Under the glove of a prosthetic hand, the rear end of a small motor sticks out of its housing with two live solder tags. This part covers it.

- Datum: the end face of the housing's round boss, 24.6 mm in diameter. The cap rests on it.
- The motor is 22 mm in diameter and stands 6.8 mm out of the boss.
- Two tags, 8 mm either side of the axis, reach 8.2 mm above the datum.
- Two wires, each 1.1 mm thick, are soldered on before the cap is fitted. They leave side by side, between the tags, toward one side.
- The glove is stretched over the cap and rubs on it.
- The workshop must be able to take it off to change the motor.
- Use from -10 to 50 °C; 600 a year.

A closed cup that insulates, has soft outer edges and comes in hundreds is a moulding job; I use ABS.

The inside is 8.4 mm deep, 0.2 mm clear of the tags. Its bore narrows from 22.3 mm at the rim to 22.15 mm, which leaves room on the 22 mm motor for a dab of silicone. That holds the cap and peels off for service.

Outside it measures 25.6 mm at the rim, so it covers the edge of the boss, and 9.8 mm in height. The side wall is about 1.6 mm and the top 1.4 mm, close enough to fill and cool evenly. The outside has 1 degree of draft and the bore half a degree. A 1.6 mm round on the top edge spares the glove.

The wires are already soldered, so a hole would not do. A notch 2.8 mm wide runs right down to the rim, and the cap slides on over both wires.

The part in CadQuery (millimetres):

```python
"""Motor cap."""

from math import radians, tan
import cadquery as cq

CAP_D, CAP_H, CAP_TOP_T, CAP_R, CAP_DRAFT, CAP_NOTCH_W, CAP_NOTCH_R = 25.6, 9.8, 1.4, 1.6, 1, 2.8, 9.8
CAP_BORE = 22.15  # room for a dab of silicone on the motor


def cap_room():
    """The inside of the cap, which is tacked on the motor's end."""
    lean = (CAP_H - CAP_TOP_T) * tan(radians(CAP_DRAFT / 2))
    return (
        cq.Workplane("XY")
        .circle(CAP_BORE / 2 + lean)
        .extrude(CAP_H - CAP_TOP_T, taper=CAP_DRAFT / 2)
        .faces(">Z")
        .edges()
        .fillet(0.5)
    )


def cap_notch():
    """It runs down to the rim, so that the cap goes on over the soldered wires."""
    outline = cq.Sketch().rect(6, CAP_NOTCH_W).vertices().fillet(0.6)
    return (
        cq.Workplane("XY", origin=(-CAP_NOTCH_R - 3, 0, 0))
        .placeSketch(outline)
        .extrude(CAP_H + 1, taper=-CAP_DRAFT)
    )


result = (
    cq.Workplane("XY")
    .circle(CAP_D / 2)
    .extrude(CAP_H, taper=CAP_DRAFT)
    .faces(">Z")
    .edges()
    .fillet(CAP_R)
    .cut(cap_room())
    .cut(cap_notch())
)
```
